180,000 of these a year, 18 to a motor: the insulation between the coils and the steel of a stator slot. The core is 48 mm long. Measured from the motor's axis, a slot begins at a radius of 38.5 mm, where it is 6.5 mm wide, and widens between parallel 7 mm teeth, 20° apart. It ends in a round bottom of 4.6 mm radius centred at 46.5 mm. Its mouth towards the bore is 2.6 mm wide. Wires of 0.95 mm are laid in by hand through that mouth, after which a wedge slides in under it, its legs inside the insulation. The winding runs on 220 V and may reach 130 °C. It is varnished afterwards. Leave as much of the slot as you can to the copper.

The liner has to follow the slot closely, stand 130 °C and take little room. Polyester film 0.25 mm thick does that. It is cut flat on a steel-rule die and bent hot over a form with the slot's round bottom, so it springs against the teeth and stays put while the wires go in.

It is 54 mm long and stands 3 mm out of the core at each end. There the wires bend over the sharp edge of the last sheet, and any leakage has to travel those 3 mm over the film. The side towards the bore stays open for the wires. The two legs run up to a radius of 38.75 mm, almost the whole height of the slot, so that the wedge's legs can overlap them and no bare steel is left beside the copper.

The part in build123d (millimetres):

```python
"""Slot liner."""

import math
from build123d import *

SHEET, LAMINATIONS = 0.5, 96
STACK = SHEET * LAMINATIONS
SLOTS = 18
TOOTH = 7
SLOT_TOP = 38.5
SLOT_CENTRE = 46.5
SLOT_ANGLE = 360 / SLOTS
SLOT_R = SLOT_CENTRE * math.sin(math.radians(SLOT_ANGLE / 2)) - TOOTH / 2
FILM = 0.25
LINER_PROUD = 3


def polar(r, angle):
    return r * math.cos(math.radians(angle)), r * math.sin(math.radians(angle))


def slot_half(u, inset=0.0):
    """Half the width of a slot at u from the axis, between parallel teeth."""
    half_angle = math.radians(SLOT_ANGLE / 2)
    return u * math.tan(half_angle) - (TOOTH / 2 + inset) / math.cos(half_angle)


def slot_room(top, inset):
    """A slot from a distance off the axis to its round bottom, set in from its wall."""
    r = SLOT_R - inset
    u, v = polar(r, 90 + SLOT_ANGLE / 2)
    with BuildSketch() as room:
        with BuildLine():
            Polyline((SLOT_CENTRE + u, v), (top, slot_half(top, inset)), (top, -slot_half(top, inset)), (SLOT_CENTRE + u, -v))
            ThreePointArc((SLOT_CENTRE + u, -v), (SLOT_CENTRE + r, 0), (SLOT_CENTRE + u, v))
        make_face()
    return room.sketch


LINER_L = STACK + 2 * LINER_PROUD
LINER_TOP = SLOT_TOP + FILM

with BuildPart() as liner:
    extrude(slot_room(LINER_TOP, 0), amount=LINER_L, dir=(0, 0, 1))
    extrude(slot_room(SLOT_TOP, FILM), amount=LINER_L, dir=(0, 0, 1), mode=Mode.SUBTRACT)

result = liner.part
```
